A bundle of five thin wires, 3.5 mm thick in its braid, comes up through the middle of a round circuit board in a robot's wrist. Below the board it twists by up to 175° each way as the joint turns. Above, the wires fan out to a screw terminal 18.5 mm from the centre.

Your part keeps twist and pull away from that terminal, and the wires away from the board's edge. The board is 1.6 mm thick. Its hole is 8 mm across, with a flat 3 mm from the centre on the side away from the terminal. The bundle must be replaceable without replacing the board. The board carries 48 V. We build 150 a year.

The twist has to end in the board, so the part must grip the bundle and must not turn in its hole. I print it in PA12, which insulates, and bond it in.

Its foot fills the hole with 0.1 mm of play and has the matching flat, so the shape takes the twist, not the glue alone. A 10 mm flange, 1 mm thick, rests on the board and takes a pull from below.

Above the flange is a half-round trough with a 1.2 mm wall, open toward the terminal, so the wires can leave sideways. A cable tie, 2.5 mm wide, draws the bundle into it. The tie lies in a 2.6 mm groove between the flange and a 0.5 mm rim, and can be cut to change the bundle. The 3.5 mm bore opens to 3.9 mm at the bottom, where the bundle moves.

CAD program (FreeCAD, mm):

```python
"""Wrist anchor."""

import math
import FreeCAD as App
import Part
from FreeCAD import Vector

WRIST_BOARD = dict(board_hole=8, harness=3.5)
BOARD = 1.6
ANCHOR_WALL = 1.2
ANCHOR_FLANGE = 1
ANCHOR_FLAT = 1
ANCHOR_H = 4.5
TIE = (2.5, 1)


def anchor_hole(j, play=0):
    """A drive board's middle hole; its flat keeps the lead's anchor from turning."""
    r = j["board_hole"] / 2 - play
    x = j["board_hole"] / 2 - ANCHOR_FLAT - play
    y = math.sqrt(r**2 - x**2)
    arc = Part.Arc(Vector(x, y, 0), Vector(-r, 0, 0), Vector(x, -y, 0)).toShape()
    flat = Part.LineSegment(Vector(x, -y, 0), Vector(x, y, 0)).toShape()
    return Part.Face(Part.Wire([arc, flat]))


TIE_FROM = BOARD + ANCHOR_FLANGE
j = WRIST_BOARD

bore, flange, tie_to, top = j["harness"] / 2, j["board_hole"] / 2 + ANCHOR_FLANGE, TIE_FROM + TIE[0] + 0.1, BOARD + ANCHOR_H
neck = bore + ANCHOR_WALL

part = anchor_hole(j, 0.1).extrude(Vector(0, 0, BOARD))
part = part.makeChamfer(0.3, [e for e in part.Edges if e.CenterOfMass.z < 0.01])
part = part.multiFuse([
    Part.makeCylinder(flange, ANCHOR_FLANGE, Vector(0, 0, BOARD)),
    Part.makeCylinder(neck, tie_to - TIE_FROM, Vector(0, 0, TIE_FROM)),
    Part.makeCylinder(neck + 0.5, top - tie_to, Vector(0, 0, tie_to)),
]).removeSplitter()

part = part.cut(Part.makeCylinder(bore + 0.2, BOARD))
part = part.cut(Part.makeCone(bore + 0.2, bore, TIE_FROM - BOARD, Vector(0, 0, BOARD)))
part = part.cut(Part.makeCylinder(bore, top - TIE_FROM, Vector(0, 0, TIE_FROM)))
part = part.cut(Part.makeBox(flange, 2 * flange, top - TIE_FROM, Vector(-flange, -flange, TIE_FROM)))  # open toward the terminal

result = part.removeSplitter()
Part.show(result)
```
